Four quadcopter arms, 4 mm thick, are gripped at their roots between a lower plate and this one, which also carries the electronics, live and unhoused, on its upper face. Measured from the body's centre with x forward, M3 fasteners pass at (±16.1, ±28.9), (±27.1, ±22.0) and (±25.9, ±32.2), the last with 10 mm seats drawn down with 1000 N, and board screws stand at (±15.25, ±15.25); a capacitor 10 mm in diameter and 16 mm long lies along x, centred at x = -34, with a 4.2 mm supply wire passing on each side of it, centred at y = ±8.6. Each rotor lifts with up to 11 N at (±72, ±106), standoffs of 6 mm at (±59, ±12.5) limit the length, and the yearly need is 20.

Clamping and insulation are the two jobs here, so I choose 2 mm phenolic laminate, routed. The seats load it with 1000 / (π/4 x (10² − 3.2²)) = 14 MPa over a full 10 mm face, and somewhat more once the seat's edge is chamfered.

The plate is only as large as its fasteners ask. Four ears reach y = ±38 and cover the clamped arm roots. The front edge between them stops at x = 20, and the sides are cut back between the ears. A 20 x 20 mm window opens the centre, about 7 mm clear of the board screws' holes.

At the rear a tongue runs out to x = -42, where the capacitor ends. It is 10 mm wide, the same as the capacitor, so one cable tie holds the two together and the supply wires pass on either side. It stops 14 mm short of the rear standoffs.

CAD program (build123d, mm):

```python
"""Middle plate."""

from math import cos, radians, sin
from build123d import *

M3_CLEAR = 3.2
PLATE_T, PLATE_BLEND = 2, 3
BODY_Y = 17
EAR_X = 32
EAR_Y = 38
STACK = 30.5  # the standard M3 square of flight boards
ARM_ANGLE = 58
ROOT_S = 12
ROOT_T = 6.5
POST_S = 20
TONGUE_X = 42  # the middle plate's seat for the capacitor
CAP_D = 10
QUARTERS = ((1, 1), (1, -1), (-1, -1), (-1, 1))


def four(x, y):
    return [(sx * x, sy * y) for sx, sy in QUARTERS]


def on_arm(s, t=0):
    """A place s along the front left arm and t across it."""
    a = radians(ARM_ANGLE)
    return STACK / 2 + s * cos(a) - t * sin(a), STACK / 2 + s * sin(a) + t * cos(a)


INNER = on_arm(POST_S)
INNER_POSTS = four(*INNER)
STACK_HOLES = four(STACK / 2, STACK / 2)
ROOT_HOLES = four(*on_arm(ROOT_S, ROOT_T)) + four(*on_arm(ROOT_S, -ROOT_T))


def plate(outline, windows, holes):
    """A routed body plate; windows are (x, y, length, width, corner radius)."""
    with BuildPart() as part:
        with BuildSketch() as plan:
            Polygon(*outline, align=None)
            fillet(plan.vertices(), PLATE_BLEND)
            for x, y, length, width, radius in windows:
                with Locations((x, y)):
                    RectangleRounded(length, width, radius, mode=Mode.SUBTRACT)
            for d, places in holes:
                with Locations(*places):
                    Circle(d / 2, mode=Mode.SUBTRACT)
        extrude(amount=PLATE_T)
    return part.part


front = [(20, -8), (EAR_X + 1, -BODY_Y), (EAR_X, -EAR_Y), (14, -EAR_Y), (7, -25)]
half = front + [(-x, y) for x, y in reversed(front[1:])] + [(-23, -12), (-23, -CAP_D / 2), (-TONGUE_X, -CAP_D / 2)]
outline = [(x, -y) for x, y in half] + half[::-1]

result = plate(outline, [(0, 0, 20, 20, 3)], [(M3_CLEAR, STACK_HOLES + ROOT_HOLES + INNER_POSTS)])
```
